At the end of a linear module away from the drive, something must steady the ball screw and catch the carriage. x starts at the plane where the stop pads stand and runs outward; z is from the mounting face; the screw axis is at z 27.
- Bearing 15 × 5 mm at x 2 to 7, free to move along x.
- Base seat at z 6, between walls at y ±22.7, ending at x 8.5. M4 screws from below at x 3.5, y −10, 0 and 10, in 4.5 mm holes.
- Pads: 3.7 mm pegs at y ±15, z 23 and 31. A crash brings 1.8 kN.
- Side covers at y ±22.5, ribs in to ±20 from z 25.8 to 34.2, lips in to ±12.5 from z 37.5; M3 at x 3.5, z 17.
- Strip clamp: M3 at x 7.5, y ±9.5, on z 40.5.
- End cap: M2 at y ±16, z 11.
- A grease needle passes at y 0, z 17.2 and 37.

Yearly need: 1,000. The support is aligned on the screw at assembly.

The bearing has to slide as the screw warms, so the support needs a true H7 bore, straight through. It is milled from 6061-T6 flat bar, 11 mm thick, and anodised.

The outline follows the space between the covers: 45 mm wide at the foot, 39 mm at the ribs, and a 24.6 mm neck that comes up between the lips to carry the strip clamp. There are no dowels. The support floats 0.2 mm each way between the base's walls, so it centres itself sideways on the screw before it is tightened.

A crash of 1.8 kN acts 21 mm above the seat and tips the block over the base's end, 5 mm from the screws. That is about 2.5 kN in each of the three, so they are its most loaded joint. Four 3.4 mm holes grip the pads' pegs. Two 2.5 mm holes pass the needle, one above and one below the bore, with just over 1 mm of wall to it.

CAD program (CadQuery, mm):

```python
"""Far support."""

import math
import cadquery as cq

AXIS_Z = 27  # screw and motor
PITCH = {2: 0.4, 3: 0.5, 4: 0.7, 5: 0.8}
CLEARANCE = {2: 2.4, 3: 3.4, 4: 4.5}
DRILL_POINT = 140
LEAD_IN = 0.4
BODY_H = 40.5
PROFILE_X, PROFILE_L = 11, 305.5  # base and side covers
PROFILE_END = PROFILE_X + PROFILE_L
SEAT_Z = 6
COVER_INNER_Y = 22.5
COVER_SCREW_IN, COVER_SCREW_Z = 5, 17
COVER_SCREW_XS = (PROFILE_X + COVER_SCREW_IN, PROFILE_END - COVER_SCREW_IN)
TONGUE_SIDE_Z, TONGUE_WAIST_Y, TONGUE_WAIST_Z, TONGUE_TOP, TONGUE_R = 20, 19.5, 25, 34, 6.5
TONGUE_NECK_Y, TONGUE_NECK_R = 12.3, 3.5
SUPPORT_X, SUPPORT_L = 308, 11
SUPPORT_SCREW_X, SUPPORT_SCREW_YS = 311.5, (-10, 0, 10)
NEEDLE_WAY_D = 2.5  # for a grease gun's needle, behind the end cap
COVER_TAP = (3, 6, 7.5)
CLAMP_TAP = (3, 4.4, 5.2)
FOOT_TAP = (4, 7.4, 8.5)
END_CAP_TAP = (2, 4.6, 6)
END_SCREW_Y, END_SCREW_Z = 16, 11
FAR_D = 15
NUT_PCD = 31
NUT_ANGLE = 15
GREASE_Z = AXIS_Z + 10  # the nut's grease hole
BLOCK_H = 14
BLOCK_GREASE_DOWN = 2.8
BLOCK_TOP = SEAT_Z + BLOCK_H
CLAMP_XS = (5, 315.5)
CLAMP_PITCH = 19
FORE = (1, 0, 0)
UP = (0, 0, 1)
DOWN = (0, 0, -1)


def facing(point, outward):
    """A place on a face: its z points out of the material."""
    return cq.Plane(point, normal=outward).location


def cross_holes(pcd, angle):
    """Four (y, z) on a circle, at an angle above and below the level."""
    y, z = pcd / 2 * math.cos(math.radians(angle)), pcd / 2 * math.sin(math.radians(angle))
    return [(y, z), (-y, z), (-y, -z), (y, -z)]


def mirrored(half):
    """A symmetric outline from its +y half."""
    return half + [(-y, z) for y, z in reversed(half)]


def blind_hole(d, depth, drill_d, drill_depth):
    """What a drill and then a tap or reamer take away below a face."""
    point = drill_d / 2 / math.tan(math.radians(DRILL_POINT / 2))
    return (
        cq.Workplane("XZ")
        .polyline([(0, 0), (0, -drill_depth - point), (drill_d / 2, -drill_depth), (drill_d / 2, -depth), (d / 2, -depth), (d / 2, 0)])
        .close()
        .revolve(360, (0, 0), (0, 1))
        .val()
    )


def tapped(d, depth, drill_depth):
    return blind_hole(d, depth, d - PITCH[d], drill_depth)


def through_holes(d, points):
    """Holes along the screw, at (y, z) from its axis."""
    return cq.Workplane("YZ", origin=(0, 0, AXIS_Z)).pushPoints(points).circle(d / 2).extrude(SUPPORT_L)


NUT_SCREWS = cross_holes(NUT_PCD, NUT_ANGLE)
SUPPORT_SCREWS = [(SUPPORT_SCREW_X, y) for y in SUPPORT_SCREW_YS]
NEEDLE_WAYS = [(0, z - AXIS_Z) for z in (GREASE_Z, BLOCK_TOP - BLOCK_GREASE_DOWN)]
TONGUE_SIDE = [(COVER_INNER_Y, SEAT_Z), (COVER_INNER_Y, TONGUE_SIDE_Z), (TONGUE_WAIST_Y, TONGUE_WAIST_Z), (TONGUE_WAIST_Y, TONGUE_TOP)]
SUPPORT_OUTLINE = mirrored(TONGUE_SIDE + [(TONGUE_NECK_Y, TONGUE_TOP), (TONGUE_NECK_Y, BODY_H)])

support = cq.Workplane("YZ").polyline(SUPPORT_OUTLINE).close().extrude(SUPPORT_L)
support = support.edges(
    cq.selectors.BoxSelector((1, -TONGUE_WAIST_Y - 1, TONGUE_WAIST_Z - 1), (SUPPORT_L - 1, TONGUE_WAIST_Y + 1, TONGUE_WAIST_Z + 1))
).fillet(TONGUE_R)
support = support.edges(
    cq.selectors.BoxSelector((1, -TONGUE_NECK_Y - 1, TONGUE_TOP - 1), (SUPPORT_L - 1, TONGUE_NECK_Y + 1, TONGUE_TOP + 1))
).fillet(TONGUE_NECK_R)

support = support.cut(through_holes(FAR_D, [(0, 0)]))  # the far bearing floats in this H7 bore
support = support.faces("<X").edges("%CIRCLE").edges(cq.selectors.RadiusNthSelector(-1)).chamfer(LEAD_IN)
support = support.cut(through_holes(CLEARANCE[3], NUT_SCREWS))  # for the bumpers' pegs
support = support.cut(through_holes(NEEDLE_WAY_D, NEEDLE_WAYS))  # in line with the nut's nipple and the guide block's grease hole

for x, y in SUPPORT_SCREWS:
    support = support.cut(tapped(*FOOT_TAP).moved(facing((x - SUPPORT_X, y, SEAT_Z), DOWN)))
for side in (-1, 1):
    support = support.cut(tapped(*CLAMP_TAP).moved(facing((CLAMP_XS[1] - SUPPORT_X, side * CLAMP_PITCH / 2, BODY_H), UP)))
    support = support.cut(tapped(*COVER_TAP).moved(facing((COVER_SCREW_XS[1] - SUPPORT_X, side * COVER_INNER_Y, COVER_SCREW_Z), (0, side, 0))))
    support = support.cut(tapped(*END_CAP_TAP).moved(facing((SUPPORT_L, side * END_SCREW_Y, END_SCREW_Z), FORE)))

result = support
```
